Each thigh cover of an exoskeleton needs a plate for its electrical ratings, on the side that faces the wearer's leg. The cover is nylon and has a flat pad there, 42 mm long and 40 wide, with 3 mm corners. One M4 cap screw, which also holds the cover, comes through the pad 28 mm from its top edge and 22 from its front edge. Its 7 mm head must not sink into the nylon. The left and right pads mirror each other. Two plates a year.

The plate carries the ratings and also works as a broad washer. I give it the pad's full outline, 42 x 40 mm with 3 mm corners, so no edge overhangs to catch clothing or skin. The hole is 4.5 mm, at the screw's place. Under the bare 7 mm head the nylon would have only about 23 mm² to bear on; 1 mm of aluminium spreads the force further and won't creep.

It stays flat and has no countersink, so the same piece turned over fits the other leg, and only the marking differs. Laser cutting 5052 sheet needs no tool. The edges are tumbled, because the plate faces the wearer.

CAD program (CadQuery, mm):

```python
"""Rating plate, as it lies on the left leg.

X runs down the thigh from the hip axis, 80 mm above the plate's top edge; Y runs to the back from the screw's line.
Z = 0 is the face toward the wearer; for the right leg the plate is turned over.
"""

import cadquery as cq

CLEAR = {2.5: 2.9, 3: 3.4, 4: 4.5, 5: 5.5, 6: 6.6, 8: 9}
THIGH_PILLARS = (108, 212)
HATCH = (80, 122, -22, 18)
HATCH_T = 1

x0, x1, y0, y1 = HATCH

plate = (
    cq.Workplane("XY", origin=(x0, y0, 0))
    .box(x1 - x0, y1 - y0, HATCH_T, centered=False)
    .edges("|Z")
    .fillet(3)
    .faces(">Z")
    .workplane(origin=(THIGH_PILLARS[0], 0, HATCH_T))
    .hole(CLEAR[4])
)

result = plate
```
